The electronics of a robot arm's joint need a lid that keeps dust and splashes out and can't hurt anyone it touches. It closes a round housing of 151 mm diameter whose rim slopes by 14.8°, highest on the side where the next arm section leaves, with a foam seal that is 1 mm thick when squeezed. From the rim's centre, six posts with M3 threads end 11.6 mm up on a 124 mm circle, the first 30° from the high side, and leads reach 14 mm up near the middle; 400 lids a year, which people may lean on or knock.

A domed lid with six bosses is a moulding's job. ASA is moulded in its final colour, so the lid needs no paint, and 2.5 mm of wall keeps it stiff under a hand.

The outside tapers by 1.5° for the mould. The top tilts by 6°, down toward the low side of the rim, so the lid doesn't grow needlessly tall there. Its height is 13 mm at the high side and about 37 opposite, and the roof clears the leads by about 7 mm. The upper edge is rounded by 13 mm, for the people beside it.

Six 10 mm bosses come down onto the posts, so the screws press on solid stops and the foam is squeezed only as far as intended. Beside the high side the posts end lower than the rim, so there the bosses reach below it. Each screw head sits at the bottom of a 7 mm bore, on a 2.5 mm floor.

The part in FreeCAD (millimetres):

```python
"""Large cap. The origin is on the housing's axis, 140 mm below the centre of the housing's rim; z points up, and x to the rim's high side."""

import math
import FreeCAD as App
import Part
from FreeCAD import Vector

CLEAR = {3: 3.4, 4: 4.5, 5: 5.5, 6: 6.6, 8: 9.0, 10: 11.0}
CAP_WALL, CAP_DRAFT, CAP_TILT, CAP_BOSS, CAP_BORE, CAP_FLOOR = 2.5, 1.5, 6, 10, 7, 2.5
BEARING_W = 7
PLATE_T = 3
POST_H = 13
BOARD_T = 1.6
GREASE_WALL_T = 1.5

r, top, rim, edge, posts = 75.5, 174, (13, 53), 13, 6
out, teeth, ring_w, flex_t = 5, 17, 24, 3
stack, winding, rear = 25, 6.5, 13
post_r, top_post = 62, 32

ring_z = out + teeth - 1  # the output bearing's outer ring
flex_z = ring_z + ring_w
wall_z = flex_z + flex_t
carrier_z = wall_z + GREASE_WALL_T
stack_z = carrier_z + 1 + winding
bearing_z = stack_z + stack + rear
plate_z = bearing_z + BEARING_W
post_z = plate_z + PLATE_T
board_z = post_z + POST_H
board_top = board_z + BOARD_T
boss_z = board_top + top_post
slope = math.degrees(math.atan((rim[1] - rim[0]) / (2 * r)))

Y_AXIS, Z_AXIS = Vector(0, 1, 0), Vector(0, 0, 1)


def evenly(n):
    return [(k + 0.5) * 360 / n for k in range(n)]


def at_posts(shape):
    """Copies of a shape, moved from the origin to the posts' ends."""
    first = shape.translated(Vector(post_r, 0, boss_z))
    return [first.rotated(Vector(0, 0, 0), Z_AXIS, a) for a in evenly(posts)]


def rim_plane():
    """The slanted joint between a housing and its cap."""
    return App.Placement(Vector(0, 0, top - sum(rim) / 2), App.Rotation(Y_AXIS, -slope))


def cap_dome(wall=0.0):
    """The cap's outside, or with a wall the room in it, running on below its rim. Its top falls away from the neck."""
    low = top - rim[1] - 10
    radius = lambda z: r + 1 - wall - (z - low - 10) * math.tan(math.radians(CAP_DRAFT))
    dome = Part.makeCone(radius(low), radius(top + 5), top + 5 - low, Vector(0, 0, low))
    above = Part.makeBox(300, 200, 100, Vector(-200, -100, 0))
    above.Placement = App.Placement(Vector(r, 0, top - wall), App.Rotation(Y_AXIS, -CAP_TILT))
    dome = dome.cut(above)
    top_edges = [e for e in dome.Edges if e.BoundBox.ZMin > low + 10]
    return dome.makeFillet(edge - wall, top_edges)


def cap_room():
    height = top - boss_z
    room = cap_dome(CAP_WALL)
    for boss in at_posts(Part.makeCone(CAP_BOSS / 2, CAP_BOSS / 2 + height * 0.02, height)):
        room = room.cut(boss)
    bosses = [f for f in room.Faces if isinstance(f.Surface, Part.Cone) and f.BoundBox.XLength < 2 * CAP_BOSS]
    roots = [e for f in bosses for e in f.Edges if e.BoundBox.ZMin > boss_z + 1]
    return room.makeFillet(0.7, roots)


def cap_screw_pocket():
    height = top - boss_z + 1
    # the bore's taper is measured from the boss's end
    bore = Part.makeCone(CAP_BORE / 2, CAP_BORE / 2 + height * 0.02, height - CAP_FLOOR, Vector(0, 0, CAP_FLOOR))
    bore = bore.makeFillet(0.7, [e for e in bore.Edges if e.BoundBox.ZMax < CAP_FLOOR + 0.1])
    return bore.fuse(Part.makeCylinder(CLEAR[3] / 2, CAP_FLOOR + 1))


def below_rim():
    """What the rim cuts away, leaving the bosses' ends; beside the neck, these reach below the rim."""
    below = Part.makeBox(200, 200, 100, Vector(-100, -100, -100))
    below.Placement = rim_plane()
    for clearance in at_posts(Part.makeCylinder(CAP_BOSS / 2 + 2, CAP_BOSS + 1, Vector(0, 0, -1))):
        below = below.cut(clearance)
    return below


cap = cap_dome().cut(cap_room())
cap = cap.cut(below_rim())
for pocket in at_posts(cap_screw_pocket()):
    cap = cap.cut(pocket)

result = cap
Part.show(result)
```
